- Job: chassis floor of a small solar toy robot, joining skirt, axle supports and motor. Dry indoor use; 20,000 a year.
- Datum: centre of the underside; x left, y rearward, z up.
- Two hanging supports, 2.5 mm thick at x = ±19, bear on the underside from y = −27.5 to 22.3 and have 9 mm tabs at y = 12.3 and −19.
- A motor plate, 2.5 mm thick and 24 mm long, passes down at x = 2.75, y = 12.3. Its ledges need a seat at z = 2.5.
- The motor can, 24.4 mm diameter, spans x = −10.8 to 1.5 with its axis at y = 12.3, z = 13.3. A tie round it at x = −6 reaches down to z = 0.1.
- A gear of 15.5 mm radius spans x = 9.7 to 11.2, centred at y = 12.3, z = −4.3; side play ±0.4.
- Front and back plates lean in 18.5°. Outer faces are at y = ±36.6 at z = 0; their 7.9 mm slots centre on x = ±21.
- Tyres start at |x| = 31.5.
- Load: 50 N through the front and back plates. Keep weight off the front.

Supports, motor plate and skirt plates can all join a flat sheet by slots and tabs, so the floor is one laser-cut piece of 2.5 mm plywood. The cut can follow each batch's thickness, which keeps the 0.1 mm grip on the supports and motor plate.

Two 8 mm tabs at each end enter the leaning plates, and the floor's top edges stop those plates. If one plate brings all 50 N, each tab takes 25 N. Taken at mid-tab, 1.7 mm from the root, that is 43 / 8.3 = 5 MPa. The floor works harder where it overhangs the rear end of the supports: there 25 N at 12.5 mm bends the 11 mm strip beside the motor's pocket, and 313 / 11.5 = 27 MPa. Three-ply hardwood sheet bears 40 MPa or more along its face grain but only about 10 MPa across it, so the floor must be cut with its face grain running front to rear.

The gear slot leaves 1 mm each side, or 0.6 mm after side play. The can and tie dip into the sheet, so an opening and a wider pocket make room for them.

The floor is 50 mm wide beside the wheels and 61 mm at its widest, 1 mm from the tyres at full play. A 30 × 22.5 mm window ahead of the middle removes about 1 g from the front.

CAD program (CadQuery, mm):

```python
"""Floor."""

from math import cos, radians, sqrt, tan
import cadquery as cq

T = 2.5  # sheet: set to each batch as measured, so that the slots and the motor plate follow it
GRIP = 0.1  # a slot is this much smaller than its tab
TAB = 9  # tabs of the supports
TAB_CHAMFER = 0.35
LEAN = 18.5
HALF_DEPTH = 44.7
FLOOR_Z = 24.3  # underside, above the ground; AXLE_Z and MOTOR_Z also count from there, but the part is drawn from its underside
FLOOR_HALF, FLOOR_HALF_AT_WHEELS, FLOOR_STEP_Y = 30.5, 25, -4.5
FLOOR_TAPER_Y = (-19, -12)  # the floor narrows again toward the front
FLOOR_TAB = 8
FLOOR_WINDOW, FLOOR_WINDOW_Y = (30, 22.5, 4), -18.7  # keeps weight off the front
FLOOR_TAB_X = FLOOR_HALF_AT_WHEELS - FLOOR_TAB / 2
FLOOR_TOP = FLOOR_Z + T
SUPPORT_X = 19  # middle of each axle support
AXLE_Y = 12.3
SUPPORT_TABS_Y = (AXLE_Y, -19)
TYRE_D = 40
AXLE_Z = TYRE_D / 2
MODULE = 0.5
GEAR_TEETH, GEAR_W, GEAR_X = 60, 1.5, 11.2  # GEAR_X: its outer face
PINION_TEETH = 10
MESH_EASE = 0.13  # the teeth run free, with a contact ratio over 1, from 0.25 closer to 0.25 wider
CENTRES = MODULE * (GEAR_TEETH + PINION_TEETH) / 2 + MESH_EASE
GEAR_ROOM = 1
MOTOR_D = 24.4
MOTOR_L = 12.3
MOTOR_X = 1.5  # front of the can
MOTOR_Z = AXLE_Z + CENTRES
MOTOR_TAB = 24
MOTOR_POCKET, MOTOR_POCKET_X = (11, 26, 2), -8.5  # room in the floor for the can and the tie
COS = cos(radians(LEAN))
TAN = tan(radians(LEAN))


def mirrored(points):
    return [(-x, y) for x, y in points]


def chord(diameter, distance):
    return 2 * sqrt((diameter / 2) ** 2 - distance**2)


def tab(width, length):
    """A strip whose ends are tabs, with their corners broken to find the slots."""
    x, y, c = width / 2, length / 2, TAB_CHAMFER
    half = [(x - c, -y), (x, c - y), (x, y - c), (x - c, y)]
    return cq.Workplane("XY").polyline(half + mirrored(half[::-1])).close().extrude(T)


def rounded(width, length, radius):
    return cq.Workplane("XY").rect(width, length).extrude(T).edges("|Z").fillet(radius)


end = HALF_DEPTH - T / COS - FLOOR_TOP * TAN  # its top edges stop the front and back plates
tip = HALF_DEPTH - FLOOR_Z * TAN
wing = [(FLOOR_HALF_AT_WHEELS, FLOOR_TAPER_Y[0]), (FLOOR_HALF, FLOOR_TAPER_Y[1]), (FLOOR_HALF, FLOOR_STEP_Y)]
gear = chord(MODULE * (GEAR_TEETH + 2), FLOOR_Z - AXLE_Z)
motor = chord(MOTOR_D, MOTOR_Z - FLOOR_TOP)
plate_x = MOTOR_X + T / 2

floor = (
    cq.Workplane("XY")
    .rect(2 * FLOOR_HALF_AT_WHEELS, 2 * end)
    .extrude(T)
    .union(cq.Workplane("XY").polyline(wing + mirrored(wing[::-1])).close().extrude(T))
    .union(tab(FLOOR_TAB, 2 * tip).translate((-FLOOR_TAB_X, 0, 0)))
    .union(tab(FLOOR_TAB, 2 * tip).translate((FLOOR_TAB_X, 0, 0)))
    .pushPoints([(x, y) for x in (-SUPPORT_X, SUPPORT_X) for y in SUPPORT_TABS_Y])
    .rect(T - GRIP, TAB - GRIP)
    .cutBlind(T)
    .cut(rounded(*FLOOR_WINDOW).translate((0, FLOOR_WINDOW_Y, 0)))
    .pushPoints([(GEAR_X - GEAR_W / 2, AXLE_Y)])
    .rect(GEAR_W + 2 * GEAR_ROOM, gear + 2 * GEAR_ROOM)
    .cutBlind(T)
    .pushPoints([(plate_x, AXLE_Y)])
    .rect(T - GRIP, MOTOR_TAB - GRIP)  # for the motor plate
    .cutBlind(T)
    .pushPoints([(plate_x - MOTOR_L / 2, AXLE_Y)])
    .rect(MOTOR_L, motor + 2 * GEAR_ROOM)
    .cutBlind(T)
    .cut(rounded(*MOTOR_POCKET).translate((MOTOR_POCKET_X, AXLE_Y, 0)))
)

result = floor
```
